- Closes the round opening at the elbow end of a robot's upper arm. Fitters reach the joint's screws and the harness through it.
- Opening: 108 mm, in a machined seat of 141 mm. The seat is sunk into the arm's outer wall, 5 mm deep on the flat and about 2.5 mm where the wall rounds off at the arm's end.
- In the mouth of the opening lies an O-ring of 2 mm cord, in a recess 1.6 mm deep that is open toward the cover.
- The seat has three M4 threads on a circle of 124 mm, outside the O-ring. They run through the 8 mm rim into the arm.
- Cartons and air hoses pass close by, so nothing may catch on it.
- Dust, and hosing from all sides.
- No load beyond knocks. 400 a year.

Nothing here is out of round but three screw holes, so the cover is turned from 6061 bar and needs no pattern.

A spigot of 107.8 mm, 4 mm long, centres it in the opening with 0.2 mm of play. The flat flange behind it closes the ring's recess and squeezes the cord from 2 to 1.6 mm, or 20%, with metal on metal round it. The screws pass outside the ring and end inside the arm, so they are set with thread lock, which also seals their threads.

The flange is 140 mm across and 4 mm thick at its edge. The sunk seat hides that edge on the flat of the wall; at the arm's end about 1.5 mm of it stands out. A bevel then leads up to 7 mm, and the face rises gently to 8 in the middle, so a hose or a carton slides off, except at the arm's end: there the upright 1.5 mm can catch a carton's flap or a hose, which the brief forbids. The bevel must start 2 mm up the edge instead of 4, and still end at 7 mm where it does now; its foot then lies below the wall all round, and the recesses of the screws stay as they are. The M4 heads are sunk 5 mm below that top level, which puts them flush with the face, and 3 mm of metal remain under them.

The middle stays solid. That costs some weight, about 0.4 kg in all, but saves hollowing the inside.

The part in CadQuery (millimetres):

```python
"""Top cover."""

import cadquery as cq

CLEAR = {3: 3.4, 4: 4.5, 5: 5.5, 6: 6.6, 8: 9, 10: 11, 12: 13.5, 16: 17.5}
CAP_HEAD = {3: (5.5, 2.5), 4: (7, 3), 5: (8.5, 4), 6: (10, 5), 8: (13, 6), 10: (16, 8), 12: (18, 10), 16: (24, 14)}  # ISO 4762: head, key
LEAD = 0.5  # lead-in chamfer
TOP_COVER = (140, 108, -341, 62)


def top_cover_profile():
    r, bore = TOP_COVER[0] / 2, (TOP_COVER[1] - 0.2) / 2
    return [
        (0, -4),
        (bore - LEAD, -4),
        (bore, -4 + LEAD),
        (bore, 0),
        (r, 0),
        (r, 4),
        (r - 4, 7),
        (r - 30, 8),
        (0, 8),
    ]


def sunk(body, z, radius, count, size, sink):
    """Clearance holes with a counterbore for the cap head."""
    return (
        body.copyWorkplane(cq.Workplane("XY", origin=(0, 0, z)))
        .polarArray(radius, 0, 360, count)
        .cboreHole(CLEAR[size], CAP_HEAD[size][0] + 1, sink)
    )


cover = cq.Workplane("XZ").polyline(top_cover_profile()).close().revolve(360, (0, 0, 0), (0, 1, 0))

result = sunk(cover, 8, TOP_COVER[3], 3, 4, 5)
```
